Two AA cells lie side by side, head to tail, in a toy's battery tray. At one end they must be joined in series.

Datum: midway between the cells, level with their axes, on the tray's end wall.
- Cell axes at x = ±7.6 mm. One cell's plus pip stands 0.7 mm from the wall. The other presses a coil spring, 4.4 mm inside diameter, which is soldered to this part.
- The end wall is 1.3 mm thick at its top, 5 mm above the datum. Its back is free down to 0.2 mm above the datum, and the closed lid stands 0.5 mm behind it.
- Ribs on the wall leave a slot 22.6 mm wide. Two low ribs at x = ±3.4 mm end 2.7 mm below the datum and can carry the part.
- It is pressed in from above and must stay in when cells are changed.
- Current 0.12 A running, 0.42 A stalled.
- Contact must stay bright for years indoors.
- 50,000 a year.

The part must conduct, take solder and spring a little, which points to brass. I use C260, 0.3 mm thick, formed in a progressive die and nickel plated so that the contacts stay bright.

The plate is 22.2 mm wide and 5.4 mm high, and stands on the low ribs. Two dimples 0.4 mm high sit on the cell axes. One brings the surface to 0.7 mm to meet the plus pip; the other, 4 mm across its foot, centres the spring.

It has to hold itself in the tray. A tooth on each edge reaches 0.1 mm into the side ribs, with a ramp below for pressing in and a square shoulder above against coming out. In the middle a clip 3.2 mm wide hooks over the wall and runs about 4 mm down its back, pinching lightly, so the plate can't tip forward. There is also a 1.6 mm hole in the middle.

CAD program (FreeCAD, mm):

```python
"""Bridge plate."""

import math
import FreeCAD as App
import Part
from FreeCAD import Vector

BOX_WALL = 1.3
PAD_H = 1.3
FLOOR = PAD_H + BOX_WALL
CELL_X = 7.6
CELL_Z = FLOOR + 7.3
CONTACT_T, CONTACT_R, CONTACT_W, CONTACT_H = 0.3, 0.3, 7, 5.4
DIMPLE_D, DIMPLE_H = 3.2, 0.4  # meets a cell's pip, or seats a spring
CLIP_W, CLIP_L, CLIP_PINCH = 3.2, 4.2, 0.08
SLOT_PLAY, TOOTH_BITE, TOOTH_L = 0.2, 0.1, 1.2  # a contact is pressed down between two ribs, and a tooth on each edge locks it there
SOLDER_HOLE = 1.6
BRIDGE_HALF = CELL_X + CONTACT_W / 2
WALL_TOP = 14.9
WALL_DRAFT = 0.5
WALL_LEAN = math.tan(math.radians(WALL_DRAFT))
BAY_LEAN = (WALL_TOP - CELL_Z + CONTACT_H / 2) * WALL_LEAN - CLIP_PINCH  # each leg of a clip pinches its wall
CLIP_GAP = BAY_LEAN + BOX_WALL + CLIP_L * WALL_LEAN - CLIP_PINCH
CLIP_TOP = WALL_TOP - CELL_Z + 0.15


def folded(path, thickness, radius):
    """Side view of a hook of sheet whose middle runs along the four points of path (y, z), with square bends."""
    (start, upper), (top, _), (_, lower), (end, _) = path
    middle = radius + thickness / 2
    y, z1, z2 = top - middle, upper - middle, lower + middle  # centres of the bends
    sides, ends = [], []
    for r in (radius, radius + thickness):
        d = r * math.sqrt(0.5)
        a, b = Vector(0, start, z1 + r), Vector(0, y, z1 + r)
        c, e = Vector(0, y + r, z1), Vector(0, y + r, z2)
        f, g = Vector(0, y, z2 - r), Vector(0, end, z2 - r)
        sides.append([
            Part.LineSegment(a, b).toShape(),
            Part.Arc(b, Vector(0, y + d, z1 + d), c).toShape(),
            Part.LineSegment(c, e).toShape(),
            Part.Arc(e, Vector(0, y + d, z2 - d), f).toShape(),
            Part.LineSegment(f, g).toShape(),
        ])
        ends.append((a, g))
    inner, outer = sides
    first, last = [Part.LineSegment(p, q).toShape() for p, q in zip(*ends)]
    return Part.Face(Part.Wire(inner + [last] + outer[::-1] + [first]))


def contact_edge(half):
    """The +x edge of a contact, from the bottom up: its tooth has a ramp below and a square shoulder above."""
    tip = half + SLOT_PLAY + TOOTH_BITE
    return [(half, -CONTACT_H / 2), (half, 0.3), (tip, 0.3 + TOOTH_L), (tip, 0.6 + TOOTH_L), (half, 0.6 + TOOTH_L), (half, CONTACT_H / 2)]


def contact(half, dimples, leg):
    """A contact whose back lies on z = 0. Its clip hooks over the wall, and its leg ends at leg (y, z)."""
    edge, top = contact_edge(half), CLIP_TOP + CONTACT_T / 2
    outline = [Vector(x, y, 0) for x, y in edge + [(-x, y) for x, y in reversed(edge)]]
    plate = Part.Face(Part.makePolygon(outline + outline[:1])).extrude(Vector(0, 0, CONTACT_T))
    side = folded([(0, CONTACT_T / 2), (top, CONTACT_T / 2), (top, leg[1]), leg], CONTACT_T, CONTACT_R)
    clip = side.translated(Vector(-CLIP_W / 2, 0, 0)).extrude(Vector(CLIP_W, 0, 0))
    pips, hollows = [
        [Part.makeCone(DIMPLE_D / 2 + DIMPLE_H, DIMPLE_D / 2, DIMPLE_H, Vector(x, 0, z)) for x in dimples]
        for z in (CONTACT_T, 0)
    ]
    body = plate.fuse(clip).removeSplitter()
    return body.multiFuse(pips).removeSplitter().cut(hollows)


part = contact(BRIDGE_HALF, [-CELL_X, CELL_X], (CLIP_TOP - CLIP_L, -CLIP_GAP - CONTACT_T / 2))
hole = Part.makeCylinder(SOLDER_HOLE / 2, 2 * CONTACT_T, Vector(0, 0, -CONTACT_T / 2))

result = part.cut(hole).removeSplitter()
Part.show(result)
```
